Close the water tank under our mopping robot, for good and watertight. Datum is the robot's centre, y rearward, heights from the tank's rim.

The ABS tank spans x -92 to 114, from y 46 (51 beyond x 103) back to radius 162, with 2 mm walls and its floor at -12.7. Four open shafts rise through it: 20 x 26 mm at (98, 71), 13 x 14 at (80, 108) and (-78, 108), 13 x 12 at (0, 146). The mop holder's hooks catch on the top edges of the last three, and reach 0.6 mm beyond the sides given. The chassis lies flat at +2.3.

Two 4.4 mm nipples hang from it to -0.8: at (80.7, 129.5) the pump draws, at (44.8, 144.3) it returns water to a tube in the tank that rises to -4 and leads down through the tank's floor to the mop. Each gets a silicone sleeve, 4 x 8 x 4.5 mm. The filler's silicone plug has a 22 mm head 1.8 mm thick, a 16.6 mm stopper, a 1 mm hole that lets air in as the pump draws, a pull tab out to 21 mm and a tethered 4 mm peg 25 mm out. 200,000 a year.

With 2.3 mm below the chassis, everything has to go downward. The lid is a 2 mm ABS plate, welded to the ABS tank round the rim and round each shaft. A lip 1.5 mm high sits 0.1 mm inside the wall and centres it for welding. Openings 0.8 mm wider on each side keep the four shafts clear, and leave the mop holder's hooks 0.2 mm.

Each sleeve sits in a cup 7.9 mm wide and 4.5 mm deep. The nipple squeezes its 2 mm wall to 1.75 mm, an eighth, which seals yet still pulls apart by hand. Under the suction port a tube goes on down and ends 1 mm above the tank's floor, so little water is left behind. The other cup meets the tank's own tube and must be welded to it all round as well: through a gap there, the water above -4 would run out onto the mop.

The plug lies in a recess as deep as the plate, so its 1.8 mm head stays below the surface. Under the pull tab a scoop 6.5 mm deep makes room for a fingertip, and a blind hole holds the tether's peg. All of it opens along one direction, without slides.

CAD program (build123d, mm):

```python
"""Tank lid. Heights count from the floor under the robot; the tank's rim is at 24.7."""

from math import acos, atan2, cos, degrees, hypot, radians, sin
from build123d import *

def toward(centre, radius, angle):
    return centre[0] + radius * cos(radians(angle)), centre[1] + radius * sin(radians(angle))


O = (0, 0)
WALL = 2.0
DRAFT = 1.0
LOW_DRAFT = 0.6
CORNER, RIB_CORNER = 1.0, 0.8  # radii of inside corners
UNDER_Z = 10
FLOOR_Z = 27
DISH_R = 162
WELL_IN = 103.8
WELL_BACK = 50
TANK_X = (-92, 114)
TANK_FRONT = 46
TANK_TOP = FLOOR_Z - 0.3
TANK_WELLS = [((98, 71), 20, 26), ((80, 108), 13, 14), ((-78, 108), 13, 14), ((0, 146), 13, 12)]
FILLER = (-40, 135)
FILLER_D = 16
PLUG_TAB, PLUG_TETHER, PLUG_PEG_D = 21, 25, 4
PUMP = (58, 125.5)
HOSE_SPAN = (5, 23)
HOSE_ANGLES = (10, 125)
PORTS = [toward(PUMP, HOSE_SPAN[1], a) for a in HOSE_ANGLES]
SLEEVE_OUT = 8
SLEEVE_L = 4.5
CUP_LOW = TANK_TOP - SLEEVE_L - 1.5


def poly(*points, r=0):
    face = Face(Wire.make_polygon([(x, y, 0) for x, y in points]))
    face = face if face.normal_at().Z > 0 else -face
    return Sketch() + (face.fillet_2d(r, face.vertices()) if r else face)


def rect(x0, x1, y0, y1, r=0):
    return poly((x0, y0), (x1, y0), (x1, y1), (x0, y1), r=r)


def plate(centre, w, l, r=0):
    return rect(centre[0] - w / 2, centre[0] + w / 2, centre[1] - l / 2, centre[1] + l / 2, r)


def discs(d, *centres):
    return Sketch() + [Face(Wire.make_circle(d / 2)).moved(Location(c)) for c in centres or [O]]


def link(p, r, q, s):
    """Two circles and the tangents between them."""
    way, open_by = degrees(atan2(q[1] - p[1], q[0] - p[0])), degrees(acos((r - s) / hypot(q[0] - p[0], q[1] - p[1])))
    a, b, c, d = toward(p, r, way + open_by), toward(p, r, way - open_by), toward(q, s, way - open_by), toward(q, s, way + open_by)
    edges = [Edge.make_three_point_arc(a, toward(p, r, way + 180), b), Edge.make_line(b, c), Edge.make_three_point_arc(c, toward(q, s, way), d), Edge.make_line(d, a)]
    return Sketch() + Face(Wire(edges))


def grown(sketch, by):
    """The outline moved outward by so much."""
    return Sketch() + [Face(f.outer_wire().offset_2d(by, kind=Kind.INTERSECTION)) for f in sketch.faces()] if by else sketch


def turned_to(sketch, centre, angle):
    return sketch.moved(Location(centre, angle))


def prism(sketch, z0, z1, draft=DRAFT, on=Plane.XY):
    """The sketch at height z0, drawn to z1; it narrows on the way by the draft."""
    way, solids = Vector(0, 0, 1 if z1 > z0 else -1), []
    for face in sketch.faces():
        solid = Solid.extrude(face.moved(Location((0, 0, z0))), (0, 0, z1 - z0))
        if draft:
            solid = solid.draft([f for f in solid.faces() if abs(f.normal_at().Z) < 0.5], Plane((0, 0, z0), z_dir=way), draft)
        solids.append(solid.moved(on.location))
    return solids[0] if len(solids) == 1 else Compound(solids)


def pad(sketch, z0, z1, draft=DRAFT, on=Plane.XY):
    add(prism(sketch, z0, z1, draft, on))


def pocket(sketch, z0, z1, draft=DRAFT, on=Plane.XY):
    add(prism(sketch, z0, z1, draft, on), mode=Mode.SUBTRACT)


def holes(d, centres, z0, z1, on=Plane.XY):
    pocket(discs(d, *centres), z0, z1, 0, on)


def cored(d, centres, mouth, end, on=Plane.XY):
    """Holes that tapered pins leave in a moulding."""
    pocket(discs(d, *centres), mouth, end, LOW_DRAFT, on)


def edges_at(shape, z):
    return shape.edges().filter_by(lambda edge: all(abs((edge @ share).Z - z) < 0.001 for share in (0, 0.5, 1)))


def corners(shape, inside=True):
    """The edges at which two faces make a sharp inside corner, or else an outside one."""
    turns = {}
    for face in shape.faces():
        for edge in face.edges():
            normal = face.normal_at(edge @ 0.5)
            turns.setdefault(edge, []).append((normal, normal.cross(edge % 0.5)))
    return ShapeList(edge for edge, sides in turns.items() if len(sides) == 2 and sides[0][1].dot(sides[1][0]) * (1 if inside else -1) > 0.8)


def rounded_room(room, opening):
    """A hollow to cut out of a piece, with its corners rounded but for those at the height of its opening."""
    room = room.solid()
    return room.fillet(CORNER, corners(room, inside=False) - edges_at(room, opening))


def tank_plan(inset=0.0):
    x0, x1 = TANK_X
    corners = [(x0, TANK_FRONT), (WELL_IN - 1, TANK_FRONT), (WELL_IN - 1, WELL_BACK + 1), (x1, WELL_BACK + 1), (x1, 200), (x0, 200)]
    return grown(poly(*corners), -inset) & discs(2 * (DISH_R - inset))


def tank_wells(more=0.0):
    return Sketch() + [plate(at, w + 2 * more, l + 2 * more, 1.5 + more) for at, w, l in TANK_WELLS]


def plug_plan(more=0.0):
    """The plug's head, its pull tab and its tether."""
    return discs(FILLER_D + 6 + 2 * more) + link(O, 5 + more, (0, 5 - PLUG_TAB), 5 + more) + link(O, 2 + more, (PLUG_TETHER, 0), 3 + more)


low, lip = TANK_TOP - WALL, Sketch() + Face(tank_plan(WALL + 0.1 + CORNER).face().outer_wire().offset_2d(CORNER))
with BuildPart() as lid:
    pad(tank_plan(), low, TANK_TOP, 0)
    pad(discs(SLEEVE_OUT + 3.4, *PORTS), low, CUP_LOW)
    pad(discs(5.6, PORTS[0]), CUP_LOW, UNDER_Z + WALL + 1)
    cored(SLEEVE_OUT - 0.1, PORTS, TANK_TOP, TANK_TOP - SLEEVE_L)
    cored(2.6, PORTS, TANK_TOP - SLEEVE_L, UNDER_Z)
    # filler: recess of the plug, finger scoop under its tab, seat of its tether
    scoop, peg = plate((FILLER[0], FILLER[1] - PLUG_TAB - 3), 20, 22, 5), (FILLER[0] + PLUG_TETHER, FILLER[1])
    pad(grown(scoop, WALL), low, low - 6.5)
    fillet(corners(lid.part) & edges_at(lid, low), RIB_CORNER)
    pad(turned_to(plug_plan(2.5), FILLER, 0), low, low - WALL, 0)
    pad(discs(PLUG_PEG_D + 3.6, peg), low - WALL, low - 5.6)
    pocket(turned_to(plug_plan(0.5), FILLER, 0), TANK_TOP, low, 0)
    add(rounded_room(prism(scoop, TANK_TOP, low - 4.5), TANK_TOP), mode=Mode.SUBTRACT)
    cored(PLUG_PEG_D - 0.4, [peg], low, low - 4)
    holes(FILLER_D, [FILLER], low - WALL, low)
    # lip that centres the lid in the tank, and the mouths of the wells
    pad(lip - tank_plan(WALL + 1.3) - tank_wells(3.2) - discs(SLEEVE_OUT + 7, *PORTS), low, low - 1.5, 0)
    pocket(tank_wells(0.8), low, TANK_TOP, 0)

result = lid.part
```
